Where a drone's arm tube enters the housing of its motor controller, the leads must be gripped and the opening closed against damp and dust. The tube is 25 mm outside and 23 mm inside. It ends 3 mm short of a shoulder in the housing's 25.05 mm socket, and behind the shoulder the passage is 20 mm wide. From the tube's axis, two 3.4 mm power leads lie 3.6 mm to each side and 4.5 mm up, and a 2.2 mm signal lead lies 2.7 mm up. Two arms in six also carry a 1.8 mm aerial lead 7.4 mm up. The leads are already soldered, with plugs on their far ends, when this piece goes on. It works outdoors from 0 to 40 °C, and 9,000 are needed a year.

Plugs on the leads rule out threading them through closed holes, so every hole has a slit to the edge and the disc slips on from the side. The slits run in four directions, which keeps the rubber between the holes whole.

It is cut from 3 mm EPDM sheet to fill the gap between tube and shoulder. The disc is 25.45 mm across, 0.4 mm over the socket, so it closes on its rim and presses its own slits shut. The holes are 0.1 mm under the leads. With the squeeze from the rim, the rubber presses on a power lead with about 0.25 MPa over 32 mm², which at a friction of 0.5 holds some 4 N. That takes the leads' own weight and drag, but a tug on a plug still reaches the solder. The leads must therefore also be bonded to the controller's board, beside their joints, with a bead of neutral-cure silicone, which the model does not yet have.

A steel-rule die cuts outline, holes and slits in one stroke. The slits are plain cuts that take out no rubber; the model draws them 0.3 mm wide only to show them. One pattern serves all arms. In the four arms without an aerial lead, its 1.7 mm hole would stay open and let dust and damp through. There a 10 mm length of 2 mm solid EPDM cord fills the hole. It goes in through the slit before the disc is pressed into the socket, and stands out 3.5 mm on each side, clear of the leads. That takes 6,000 lengths a year, or 60 m of cord. With that the piece keeps out dust and splashes but is no watertight seal.

The model, in OpenSCAD:

```openscad
// Lead grommet. Slit to slip over the leads, and shut in between the tube's end and the
// shoulder in the housing (the pod): it closes the housing and takes a light pull off the
// solder joints.
//
// The origin is on the tube's axis, at the tube's end; -x is up, y is to the side and z runs
// into the housing. LEADS gives each lead's place to the side, its height and its diameter.

$fn = 96;

TUBE_D = 25;
LEADS = [[3.6, 4.5, 3.4], [-3.6, 4.5, 3.4], [0, 2.7, 2.2], [0, 7.4, 1.8]];  // the last is the aerial lead; in an arm without one, 10 mm of 2 mm EPDM cord fills its hole
HEADINGS = [90, -90, 0, 180];  // each slit's way out to the rim
GROMMET_T = 3;
GROMMET_GRIP = 0.1;
GROMMET_SLIT = 0.3;
POD_SEAT_D = TUBE_D + 0.05;

module lead_cutout(d) {
    circle(d = d - GROMMET_GRIP);
    translate([0, -GROMMET_SLIT / 2])
        square([TUBE_D, GROMMET_SLIT]);
}

module grommet() {
    linear_extrude(height = GROMMET_T)
        difference() {
            circle(r = POD_SEAT_D / 2 + 0.2);
            for (i = [0 : len(LEADS) - 1])
                translate([-LEADS[i][1], LEADS[i][0]])
                    rotate(HEADINGS[i])
                        lead_cutout(LEADS[i][2]);
        }
}

grommet();
```
